Inside a small strain wave reducer, six M2 screws fasten the thin flexible cup to the shaft that it drives. Something must spread their heads' pressure over the cup's boss.

All sizes are about the common axis:

- Boss: 12.5 mm across, flat on top.
- Centring pin: 5 mm, standing 0.3 mm above the boss.
- Screws: six M2 x 6, evenly on a 9 mm circle, heads 3.8 mm across. They need at least 3 mm of thread in the shaft, below a boss 1.7 mm thick.
- The cup's wall flexes at a radius of about 9.8 mm and must not be touched.
- Torque through the joint: 1.4 N m peak.
- Greased, enclosed.

The yearly need is 120.

Six loose washers would be the usual answer, but the screws stand only 4.5 mm apart and a standard M2 washer is 5 mm across. One common ring does the job, and it is quicker to place in the bottom of a cup.

It is laser-cut from 0.91 mm stainless 304 sheet, then tumbled to take off the burr. The thickness leaves 6 - 0.91 - 1.7 = 3.4 mm of thread in the shaft.

The heads reach a radius of 6.4 mm, just past the boss. I make the ring 13 mm across, so that each head bears on it fully, and it still stays more than 3 mm from the flexing wall. The middle hole is 5.2 mm and drops over the pin. Six 2.2 mm holes leave 0.8 mm of metal inside and 0.9 mm outside.

At the screw circle the torque is 1.4 / 0.0045 = 311 N, which clamping must carry by friction.

The part in build123d (millimetres):

```python
"""Cup washer."""

import math
from collections import namedtuple
from build123d import *

HUB_X, HUB_Y = 90, 0
THIN_SHEET = 0.91
SPLINE_Z = 32.5
CUP_L = 15
CUP_BOSS_D = 12.5
CUP_BOSS_H = 1.7
CUP_BORE = 5
CUP_PCD = 9
BEAM_Z = 343
UP = (0, 0, 1)


def polar(r, angle):
    return r * math.cos(math.radians(angle)), r * math.sin(math.radians(angle))


def spot(x, y, z, way=UP):
    """A place whose z points out of the work."""
    return Plane(origin=(x, y, z), z_dir=way).location


def ring(frame, d, z, angles, way=UP):
    return [frame * spot(*polar(d / 2, a), z, way) for a in angles]


def evenly(count, first=0):
    return [first + k * 360 / count for k in range(count)]


CUP_Z = SPLINE_Z - CUP_L
HUB_AT = Pos(HUB_X, HUB_Y, BEAM_Z)
CUP_WASHER_AT = HUB_AT * Pos(0, 0, CUP_Z + CUP_BOSS_H)
CAP = "ISO4762"
Fixing = namedtuple("Fixing", "standard d length seats")
CUP_SCREWS = Fixing(CAP, 2, 6, ring(CUP_WASHER_AT, CUP_PCD, THIN_SHEET, evenly(6)))

with BuildPart() as washer:
    with BuildSketch():
        Circle(CUP_BOSS_D / 2 + 0.25)
        Circle(CUP_BORE / 2 + 0.1, mode=Mode.SUBTRACT)
        with PolarLocations(CUP_PCD / 2, len(CUP_SCREWS.seats)):
            Circle(1.1, mode=Mode.SUBTRACT)
    extrude(amount=THIN_SHEET)

result = washer.part
```
